Brake fluid at 40 bar leaves a clutch cylinder through this bolt, which also clamps the pipe's union to the cylinder. From the cylinder's boss outward it passes a 1 mm copper washer, the 16 mm thick union and a second 1 mm washer, all with 10.2 mm holes; the union has an annular groove, 12.5 mm across and 5 mm wide, centred 9 mm from the boss, through which fluid must pass at any angle of the union. The boss is tapped M10 x 1 for 14 mm and drilled to 16 mm, with a 4 mm passage beyond, and crushing the copper takes about 25 N·m; the engine bay is wet and salty, and 30,000 are needed a year.

It is a hollow bolt in 23MnB4: headed, thread rolled, drilled along and across, hardened to class 8.8 and zinc plated.

Under the head it is 30 mm long: 18 mm of stack and 12 mm in the boss, which stays clear of the thread's end. The shank is 9.35 mm, about the pitch diameter, so the thread can be rolled on it. A 4 mm hole comes up from the tip and stops 4.8 mm short of the head's seat, so the head stays closed. A 3 mm cross hole, 9 mm below the head, opens on both sides into the union's groove, and its two mouths together are larger than the long hole.

The weakest section is at the cross hole: 56 mm² of tube less 16 mm² makes 40 mm². A torque of 25 N·m gives about 25/(0.2 x 0.010) = 12.5 kN, or 312 MPa, half of what class 8.8 bears. The hexagon is 17 mm across flats.

CAD program (OpenSCAD, mm):

```openscad
/* Union bolt. */

$fn = 96;

DRILL_POINT = 118;
PORT_THREAD = 10;
UNION_T = 16;
WASHER_T = 1;
BOLT_AF = 17;
BOLT_HEAD = 7;
BOLT_FILLET = 0.4;
BOLT_SHANK = 9.35;
BOLT_ENGAGED = 12;
BOLT_THREAD_L = 15;
BOLT_PASSAGE = 4;
BOLT_CROSS_HOLE = 3;
UNION_BOLT_L = round(UNION_T + 2 * WASHER_T + BOLT_ENGAGED);

cross = WASHER_T + UNION_T / 2;
eps = 0.01;

function lean(length, angle) = length * tan(angle);

// The length of a drill's point.
function point(d, angle = DRILL_POINT) = d / 2 / tan(angle / 2);

// A solid of revolution about Z through corners [radius, z].
module turned(corners) {
    rotate_extrude() polygon(corners);
}

// The room of a blind hole, down from z = 0.
module drilled(d, depth) {
    turned([[0, eps], [d / 2, eps], [d / 2, -depth], [0, -depth - point(d)]]);
}

// A bolt's head on z = 0, its corners chamfered at 30 degrees.
module hexagon(across_flats, height) {
    flat = across_flats / 2;
    corner = across_flats / sqrt(3);
    drop = lean(corner - flat + 0.5, 30);
    intersection() {
        cylinder(r = corner, h = height, $fn = 6);
        turned([
            [0, -eps], [corner + 0.2, -eps], [corner + 0.2, height - drop],
            [flat - 0.3, height], [0, height]
        ]);
    }
}

// The shank down from z = 0, with a fillet under the head.
module shank(length) {
    r = BOLT_SHANK / 2;
    turned(concat(
        [[0, eps], [0, -length], [r, -length]],
        [for (a = [180:-7.5:90])
            [r + BOLT_FILLET + BOLT_FILLET * cos(a), -BOLT_FILLET + BOLT_FILLET * sin(a)]],
        [[r + BOLT_FILLET, eps]]
    ));
}

module make_bolt(length) {
    hexagon(BOLT_AF, BOLT_HEAD);
    shank(length);
    // thread
    translate([0, 0, -length]) cylinder(d = PORT_THREAD, h = BOLT_THREAD_L);
}

module passage() {
    translate([0, 0, -UNION_BOLT_L])
        rotate([180, 0, 0])
            drilled(BOLT_PASSAGE, UNION_BOLT_L - cross + BOLT_CROSS_HOLE);
}

module cross_hole() {
    translate([0, 0, -cross])
        rotate([0, 90, 0])
            cylinder(d = BOLT_CROSS_HOLE, h = 2 * BOLT_SHANK, center = true);
}

difference() {
    make_bolt(UNION_BOLT_L);
    passage();
    cross_hole();
}
```
